Once a mask aligner has levelled its wafer against the mask, three of these parts, 120° apart, clamp the three 6 mm pins that carry the wafer, which must then hold 122 N. Measured from the head's axis, each slides in a radial 4 mm bore that starts 12.75 mm out and ends at the pin, whose near side lies at 22 mm; from the inside a hardened cone, inclined 15° to the axis and 10.7 mm in radius at the bore's height, rises under air and pushes it outward. Air at 5.5 bar on the cone's 25 mm piston gives 270 N, so each part passes on at most 270/(3 × tan 15°) = 336 N, for 15 wafers an hour, and 180 parts are needed a year.

A small plunger turns the cone's rise into a squeeze on the pin. It is 11 mm long, from the cone to the pin, and 3.96 mm across, so it slides in its bore with 0.04 mm of play. About 9 mm of it stays guided, more than twice its diameter, which keeps it from tilting when the cone drags it upward.

The inner end is a crown of 6 mm radius. The cone touches it where its surface leans 15°, 6 × sin 15° = 1.6 mm off centre, still inside the 1.98 mm shank radius. With a radius of 8 mm that point would lie at 2.1 mm, and the edge would dig into the cone.

The outer end is flat, so it meets the round pin alike however the shoe turns in its bore.

Even on a flat the crown would see (6 × 336 × 110,000²/(π³ × 6²))^(1/3) = 2,800 MPa. That calls for 440C, turned, hardened and ground.

CAD program (FreeCAD, mm):

```python
"""Brake shoe. The origin is the crown's tip, 11 mm out from the head's axis; z points outward, to the pin."""

import FreeCAD as App
import Part
from FreeCAD import Vector

LEVEL_PIN_R = 25
LEVEL_PIN_D = 6
SHOE_D = 4
SHOE_R = 11
SHOE_CROWN = 6
PLAY = 0.04

shoe = Part.makeCylinder((SHOE_D - PLAY) / 2, LEVEL_PIN_R - LEVEL_PIN_D / 2 - SHOE_R)
crown = Part.makeSphere(SHOE_CROWN, Vector(0, 0, SHOE_CROWN))
shoe = shoe.common(crown)

result = shoe
Part.show(result)
```
